A robot's undriven track wheel turns on a hollow sleeve, with the shaft of a swinging arm running through it. This note covers the sleeve, 200 a year. All positions are in mm outward from the inner bearing's inner face.

Outside the sleeve:
- Two 6909 bearings (45 × 68 × 12) at 0–12 and 52–64, in a fixed housing.
- A hard seal ring, bore 45, at 64–77. It is pushed on from the inner end and bonded.
- The track wheel, against a face at 84: bore 50, six M5 screws at radius 30.5.

Inside it, round the 25 mm shaft:
- A drawn-cup needle bearing, 32 × 12, at 0–12.
- A 6805 bearing (37 × 7) at 70–77, with a snap ring outside it.
- A 37 × 7 lip seal beyond that.

A gear on the shaft begins at −6.8. The track pulls with up to 1.7 kN at 59.5. When the gear's torque limiter slips, the gear loads the needle bearing with 4.3 kN and the 6805 with 1.0 kN; the arm adds up to 0.5 and 1.0 kN.

The track's pull falls 1.5 mm from the middle of the outer bearing, and the needle bearing lies right inside the inner one, so neither bends the sleeve much. The 6805 bends it more: its 2 kN acts 15.5 mm outside the outer bearing's middle. With the track's pull that makes 34 N m, which even in the 40 mm waist would be only about 10 MPa, so the sleeve can be thin. It is turned from 7075-T6, with the bearing seats ground.

Outside, one 45 mm diameter carries both bearings and the seal ring, so all go on from the inner end. Between the bearings it is relieved to 40 mm, which leaves 3.5 mm of wall round the 33 mm bore. A circlip groove at 0 locks the inner bearing. The sleeve runs on to −5.5, which leaves metal behind the groove and clears the gear.

The flange is 71 mm across and 7 mm thick, tapped for the six M5 screws. A 49.9 mm spigot, 7 mm long, centres the wheel.

Inside, each bore is wider than the one behind it: 28, 32, 33 and 37 mm. Needle bearing, ball bearing, snap ring and seal therefore all go in from the outer end.

The part in CadQuery (millimetres):

```python
"""Idle sleeve."""

from math import hypot
import cadquery as cq

HULL_SIDE = 118
WALL = 9.5
INNER_AT = HULL_SIDE - WALL
BEARING = {6000: (10, 26, 8), 6002: (15, 32, 9), 6805: (25, 37, 7), 6808: (40, 52, 7), 6909: (45, 68, 12)}
NEEDLE = (25, 32, 12)  # HK 2512, 15 kN static: it bears 4.3 kN from the gear on the shaft
SHAFT_CLIP = {6: (5.7, 0.8, 0.7, 1.3, 2.7), 15: (14.3, 1.1, 1, 2.2, 3.6), 25: (24.2, 1.3, 1.2, 1.75, 1.75), 40: (38.8, 1.6, 1.5, 2.3, 2.3), 45: (42.5, 1.85, 1.75, 4.7, 6.7)}  # DIN 471 (25, 40: flat snap rings): groove, its width, thickness, back, lug
BORE_CLIP = {26: (27.2, 1.3, 1.2, 2.8, 4.7), 32: (33.7, 1.3, 1.2, 3.2, 5.4), 37: (38.2, 1.6, 1.5, 2.3, 2.3), 52: (53.3, 1.6, 1.5, 2.3, 2.3), 68: (71, 2.65, 2.5, 6.1, 7.8)}  # DIN 472 (37, 52: flat snap rings)
SPIGOT_PLAY = 0.08
GRIP = 0.02
NEEDLE_SEAT = NEEDLE[1] - 2 * GRIP  # R6, for a drawn cup in aluminium
SLEEVE_AT = 114
SLEEVE_SPAN = 64
SEAL_LAND = 50
SEAL_LAND_L = 13
SLEEVE_FLANGE, SLEEVE_FLANGE_T, SLEEVE_NOSE, SLEEVE_BORE, SLEEVE_LIP, WHEEL_SCREW_R = 71, 7, 7, 28, 33, 30.5
SLEEVE_WAIST, SLEEVE_RAMP = 40, 6  # between its two bearing seats
SLEEVE_FACE = SLEEVE_SPAN + SEAL_LAND_L
SLEEVE_L = SLEEVE_FACE + SLEEVE_FLANGE_T + SLEEVE_NOSE
SHAFT_SPAN = 77


def corners_of(rows):
    """The points (radius, z) of a half section given as rows (diameter, z) or (diameter, z, chamfer)."""
    points = []
    for k, (d, z, *edge) in enumerate(rows):
        for other in (rows[k - 1], rows[(k + 1) % len(rows)]) if edge else ():
            share = edge[0] / hypot((other[0] - d) / 2, other[1] - z)
            points.append((d / 2 + (other[0] - d) / 2 * share, z + (other[1] - z) * share))
        if not edge:
            points.append((d / 2, z))
    return points


def seat_of(number):
    return BEARING[number][1] - GRIP


def groove(d, clips, z, way):
    """Rows for a circlip's groove in diameter d, from z on in the way (1 or -1) that the section runs."""
    floor, width = clips[round(d)][:2]
    return [(d, z), (floor, z), (floor, z + way * width), (d, z + way * width)]


SLEEVE_RELIEF = (BEARING[6909][2] + 1, SLEEVE_SPAN - BEARING[6909][2] - 1)


def sleeve_section():
    """Z from the inner bearing's inner face. Each bore is wider than the one behind it."""
    seat, bore, cup, (low, high) = BEARING[6909][0], seat_of(6805), NEEDLE_SEAT, SLEEVE_RELIEF
    end = INNER_AT - SLEEVE_AT
    flange, step = SLEEVE_FACE + SLEEVE_FLANGE_T, SHAFT_SPAN - BEARING[6805][2]
    return [
        (SLEEVE_BORE, end, 0.5), (seat, end, 0.8),
        *groove(seat, SHAFT_CLIP, 0, -1)[::-1], (seat, low), (SLEEVE_WAIST, low + SLEEVE_RAMP), (SLEEVE_WAIST, high - SLEEVE_RAMP), (seat, high),
        (seat, SLEEVE_FACE), (SLEEVE_FLANGE, SLEEVE_FACE, 0.5), (SLEEVE_FLANGE, flange, 0.5), (SEAL_LAND - SPIGOT_PLAY, flange), (SEAL_LAND - SPIGOT_PLAY, SLEEVE_L, 0.8),
        (bore, SLEEVE_L, 0.5), *groove(bore, BORE_CLIP, SHAFT_SPAN, 1)[::-1], (bore, step), (SLEEVE_LIP, step), (SLEEVE_LIP, NEEDLE[2] + 2), (cup, NEEDLE[2]), (cup, 0), (SLEEVE_BORE, 0),
    ]


tube = (
    cq.Workplane("XZ")
    .polyline(corners_of(sleeve_section()))
    .close()
    .revolve(360, (0, 0, 0), (0, 1, 0))
)
screw_holes = (
    cq.Workplane("XY", origin=(0, 0, SLEEVE_FACE - 1))
    .polarArray(WHEEL_SCREW_R, 0, 360, 6)
    .circle(2.5)
    .extrude(SLEEVE_FLANGE_T + 2)
)

result = tube.cut(screw_holes)
```
